A drone's keel has two upright webs, one either side of a 32 mm plank, and this is the web. 600 a year. Stations run forward, heights from the chine plane.

It starts at the firewall, station 277, and must reach under the battery floor, to about 2560. The belly's inner face lies 26.3 mm down as far as 1780, then drops smoothly to 67.3 mm at 2250 and rises toward the nose. Floors sit on top, with undersides 10 mm up.

Frames cross it, slotted from below up to 6 mm under the chine: 6 mm thick at 480, 790, 1770 and 2150; 9 mm at 1104, 1165, 1396 and 1560. A 40 mm tube crosses at 1310, its centre 13 mm up. A 25 mm battery strap passes over at 2441. Belly landings put 900 N on the chin at 2250.

The web ties eight frames together and sets their spacing, so accurate slots matter more than anything. I laser-cut it from 6 mm plywood. At 2,283 mm it comes in one length from a standard 2,440 mm sheet, without a scarf joint.

The top is straight at 10 mm, a level seat for the floors. The bottom follows the belly, so the web is 36 mm deep along the body and grows to 77 mm at the chin, where the landing load enters.

Slots 0.3 mm wider than the frames run down from the top and leave at least 20 mm of wood below. A 42 mm round cut clears the crossing tube and leaves about 19 mm, the weakest place. A notch 27 mm wide and 3 mm deep lets the battery strap under the floor.

The model, in build123d:

```python
"""Keel web."""

import math
from build123d import *

NOSE_TIP = 2700
HALF_WIDTH, BACK_HEIGHT, BELLY_DEPTH, CHIN_DEPTH = 168, 170, 28, 69
NOSE_START, CHIN_START, CHIN_X = 2150, 1780, 2250
PLAN_LINE = [[(NOSE_START, HALF_WIDTH), (2360, HALF_WIDTH), (2620, 100), (NOSE_TIP, 8)]]
BACK_LINE = [[(NOSE_START, BACK_HEIGHT), (2420, BACK_HEIGHT), (2570, 100), (NOSE_TIP, 5)]]
KEEL_LINE = [[(CHIN_START, BELLY_DEPTH), (2020, BELLY_DEPTH), (2110, CHIN_DEPTH), (CHIN_X, CHIN_DEPTH)],
             [(CHIN_X, CHIN_DEPTH), (2400, CHIN_DEPTH), (2600, 25), (NOSE_TIP, 4)]]
BACK, BELLY = 1, -1
SECTION = {BACK: [(1, 0), (0.86, 0.66), (0.68, 1), (0, 1)],  # from the chine to the middle, in shares of width and height
           BELLY: [(1, 0), (0.93, 0.45), (0.62, 1), (0.22, 1)]}  # flat underneath, to land on
BODY_WALL = 1.7
HATCH = (1770, 2150, 135)  # aft end, front end, height of the sill
FIREWALL_X, FIREWALL_T = 265, 12  # its aft face
FRAME_T, FRAME_X = 6, (480, 790, HATCH[0])
WING_FRAME_T, WING_FRAME_X = 9, (1104, 1396)
PLAY = 0.3
KEEL_T = 6
KEEL_TOP = 10
KEEL_HALVING = -6
KEEL_END = 2560
KEEL_Z = BODY_WALL - BELLY_DEPTH
WING_Y = 168.5
WING_Z = 8
DIHEDRAL = 2.75
SPAR_X = 1310
JOINER_D = 40
JOINER_Z = 12.5
CRADLE_X = (1165, 1560)
STRAP_W = 25
STRAP_SLOT = 6
PACK_X = 2441
FROM_BOTTOM = (Align.CENTER, Align.MIN)


def tan(degrees):
    return math.tan(math.radians(degrees))


def bezier(curve, t):
    weights = ((1 - t) ** 3, 3 * t * (1 - t) ** 2, 3 * t * t * (1 - t), t ** 3)
    return Vector(*(sum(w * p[i] for w, p in zip(weights, curve)) for i in (0, 1)))


def heading(curve, t):
    return (bezier(curve, t + 1e-5) - bezier(curve, t - 1e-5)).normalized()


def left_of(curve, t):
    return Vector(0, 0, 1).cross(heading(curve, t))


def where(curve, value, axis=0):
    """The parameter at which a rising curve reaches this value."""
    low, high = 0, 1
    for _ in range(36):
        middle = (low + high) / 2
        low, high = (middle, high) if tuple(bezier(curve, middle))[axis] < value else (low, middle)
    return low


def height(line, x):
    curve = next((c for c in line if x <= c[3][0]), line[-1])
    return bezier(curve, where(curve, x)).Y


def parallel(curve, by):
    """The curve that runs to the left of this one, by so much at its start, middle and end."""
    a, middle, b = (bezier(curve, t) + left_of(curve, t) * d for t, d in zip((0, 0.5, 1), by))
    u, v, rest = heading(curve, 0), -heading(curve, 1), (middle - (a + b) / 2) * 8 / 3
    handles = a + u * rest.cross(v).Z / u.cross(v).Z, b + v * u.cross(rest).Z / u.cross(v).Z
    return [(p.X, p.Y) for p in (a, *handles, b)]


def body_curve(x, half, wall=0):
    """The port side of the back or the belly at station x, so far under the skin's outside."""
    def outside(station):
        w, h = height(PLAN_LINE, station), height(BACK_LINE if half == BACK else KEEL_LINE, station)
        return [(w * y, h * z) for y, z in SECTION[half]]
    curve, behind = outside(x), outside(x - 1)
    if wall:
        curve = parallel(curve, [wall * math.hypot(1, left_of(curve, t).dot(bezier(curve, t) - bezier(behind, t))) for t in (0, 0.5, 1)])
    return [(y, half * z) for y, z in curve]


WING = Pos(0, WING_Y, WING_Z) * Rot(DIHEDRAL, 0, 0)
JOINER_AXIS = WING * Pos(SPAR_X, 0, JOINER_Z)
JOINER_APEX = JOINER_AXIS.position.Z - JOINER_AXIS.position.Y * tan(DIHEDRAL)

aft = FIREWALL_X + FIREWALL_T
chin = [(x, body_curve(x, BELLY, BODY_WALL)[3][1]) for x in range(CHIN_START, KEEL_END + 1, 30)]
with BuildPart() as web:
    with BuildSketch(Plane.XZ):
        with BuildLine():
            Spline(chin)
            Polyline(chin[-1], (KEEL_END, KEEL_TOP), (aft, KEEL_TOP), (aft, KEEL_Z), chin[0])
        make_face()
        for stations, t in (((*FRAME_X, HATCH[1]), FRAME_T), ((*WING_FRAME_X, *CRADLE_X), WING_FRAME_T)):
            with Locations(*((x, KEEL_HALVING) for x in stations)):
                Rectangle(t + PLAY, BELLY_DEPTH, align=FROM_BOTTOM, mode=Mode.SUBTRACT)
        with Locations((SPAR_X, JOINER_APEX + 1)):
            Circle(JOINER_D / 2 + 1, mode=Mode.SUBTRACT)
        with Locations((PACK_X, KEEL_TOP)):
            Rectangle(STRAP_W + 2, STRAP_SLOT, mode=Mode.SUBTRACT)
    extrude(amount=KEEL_T / 2, both=True)

result = web.part
```
